The steel head of a prosthetic knee turns in an open frame, and the gap in front of and under it must be closed to fingers, cloth and dirt. The piece rides on the head.

Sizes from the knee axis:

- Head: 38 mm wide with 1 mm chamfers. Below the axis it is round, 18 mm radius; above it the front is flat, 18 mm ahead, up to a height of 19.5 mm.
- In front, a circuit board's cover stands 26.6 mm from the axis and must not be touched over 124° of bend.
- Nearer still are the frame's two knee stops, one each side from 13.8 mm off the middle: they reach to 24.4 mm from the axis, and must not be touched either.
- Behind, on the straight knee, a rod hangs down; 16.5 mm below the axis its near face is 18.4 mm back.
- It carries no load but knocks and a hand's push, and sees some rain.
- It is visible, and should be light.
- 1,500 a year.

A closed block would fill the gap but add weight, so this is a hollow drum in PC-ABS with a 1.4 mm wall. Its outside radius of 23 mm leaves 3.6 mm to the board's cover and 1.4 mm to the frame's stops, which set the limit. Two side ribs reach in to 18.05 mm and stand on the head's round, where they are bonded. At 36 mm wide the drum stays inside the head's chamfers.

The arc ends 134° below the front, where it clears the rod by about 2.4 mm. At the other end it meets the head's flat front, and a flat tab carries on up to 19.5 mm.

From end to end the arc is less than half a turn, so a plain two-plate mould can open through its middle. The ribs' faces lean by 0.3 mm for that pull. Two shallow grooves run round the outside.

The part in CadQuery (millimetres):

```python
"""Shroud. Drum in front of and under the head, on ribs; its z is the knee axis."""

import cadquery as cq

DOME_BASE = -8.5
KNEE_APEX = 28
COVER_WALL = 1.4
HEAD_R = 18
HEAD_W = 38
HEAD_TOP = KNEE_APEX + DOME_BASE
SHROUD_R, SHROUD_ARC, SHROUD_LINES = 23, (-134, 40), (11, 2, 0.3)  # SHROUD_LINES: place, width and depth of two grooves round the drum
SIDES = (1, -1)


def profile(points):
    """A closed outline; a third number rounds that corner."""
    corners = [cq.Vector(x, 0, z) for x, z, *_ in points]
    face = cq.Face.makeFromWires(cq.Wire.makePolygon(corners, close=True))
    for corner, (_, _, *radius) in zip(corners, points):
        if radius:
            vertex = min(face.Vertices(), key=lambda v: (v.Center() - corner).Length)
            face = face.fillet2D(radius[0], [vertex])
    return face.outerWire()


start, end = SHROUD_ARC
r, half = SHROUD_R, HEAD_W / 2 - 1
at, width, depth = SHROUD_LINES
lines = [(r - depth * (k == 0), side * at + k * width / 2) for side in SIDES for k in (1, 0, -1)]
channel = [(HEAD_R + 0.05, half), (r, half - 0.3, 2), *lines, (r, 0.3 - half, 2), (HEAD_R + 0.05, -half), (HEAD_R + 0.05, 1.3 - half),
           (r - COVER_WALL, 1.6 - half, 0.6), (r - COVER_WALL, half - 1.6, 0.6), (HEAD_R + 0.05, half - 1.3)]

shroud = (
    cq.Workplane("XZ")
    .add(profile(channel))
    .toPending()
    .revolve(end - start, (0, 0, 0), (0, 1, 0))
    .rotate((0, 0, 0), (0, 0, 1), start)
)
shroud = shroud.cut(cq.Workplane("XY").box(HEAD_R + 0.05, 30, 60, centered=(False, False, True)))
shroud = shroud.union(
    cq.Workplane("XY", origin=(HEAD_R + 0.05, 12, 0))
    .box(COVER_WALL, HEAD_TOP - 12, 2 * half - 5, centered=(False, False, True))
)

result = shroud
```
